Below a wardrobe's doors, a moulding covers the lower part of the floor board's front edge and the tops of the feet. 2,000 are needed a year. Take heights from the lower ends of the wardrobe's sides, x from the centre line, and "forward" from the sides' front edges.

- Side plinths end flush with the sides' front edges. Their outer faces are at x ±520. They are 45 mm high, with a 10 mm quarter round on top, set back by a 3 mm step. The line must carry on round the corner.
- The doors' lower edges are at height 49, and their faces stand 20.5 mm forward.
- A batten behind has four 8 mm dowels at x ±120 and ±360, height 27, standing out 10 mm.
- No fixing may show.
- It takes knocks from shoes and vacuum cleaners, but no weight of clothes.

The moulding has to turn two corners without a visible break. I make one pine strip, 1,040 by 45 by 18 mm, that covers the ends of the side plinths. Its 10 mm quarter round and 3 mm step run along the front and return round both ends, so they meet the same profile on the sides. No mitre has to be fitted.

At 45 mm high it stays 4 mm below the doors, and at 18 mm thick it stays 2.5 mm behind their faces.

Glue and dowels hold it from behind, so the front stays clean. The holes are 8.1 mm wide and 11 mm deep, which leaves 7 mm of wood in front. A round-over cutter makes the profile with the strip on edge, and a jig places the holes. Varnish follows.

The part in FreeCAD (millimetres):

```python
"""Front plinth. Its lower edge, z = 0, is level with the sides' lower ends.

CASE_Z0 (those lower ends), FLOOR_Z, FOOT_H and BATTEN_Z are heights above the ground.
"""

import FreeCAD as App
import Part
from FreeCAD import Vector

WIDTH = 1040
T = 16  # edge-glued pine boards
TRIM_T = 18  # crowns and plinths
CASE_Z0 = 75
FLOOR_Z = 127  # upper face
PLINTH_H = 45
PLINTH_R = 10
LEDGE = 3  # step beside the quarter round
BATTEN_T = 18
FOOT_H = FLOOR_Z - T
DOWEL_D = 8
DOWEL_IN = 10
GLUE_ROOM = 0.1  # on a dowel's hole
FACE_HOLE = (DOWEL_D + GLUE_ROOM, DOWEL_IN + 1)
BATTEN_DOWEL_X, BATTEN_Z = (-360, -120, 120, 360), FOOT_H - BATTEN_T / 2


def moulding(length, height, radius):
    """A strip along x, its back on y = 0, with a stepped quarter round on top that returns at the ends."""
    base = Part.makeBox(length, TRIM_T, height - radius, Vector(-length / 2, -TRIM_T, 0))
    top = Part.makeBox(
        length - 2 * LEDGE, TRIM_T - LEDGE, height, Vector(LEDGE - length / 2, LEDGE - TRIM_T, 0)
    )
    # upper edges, except the one at the back
    edges = [
        e for e in top.Edges
        if e.CenterOfMass.z > height - 0.01 and e.CenterOfMass.y < -0.01
    ]
    return top.makeFillet(radius, edges).fuse(base).removeSplitter()


hole_d, hole_depth = FACE_HOLE
dowel_holes = [
    Part.makeCylinder(hole_d / 2, hole_depth, Vector(x, 0, BATTEN_Z - CASE_Z0), Vector(0, -1, 0))
    for x in BATTEN_DOWEL_X
]

plinth = moulding(WIDTH, PLINTH_H, PLINTH_R).cut(dowel_holes)

result = plinth
Part.show(result)
```
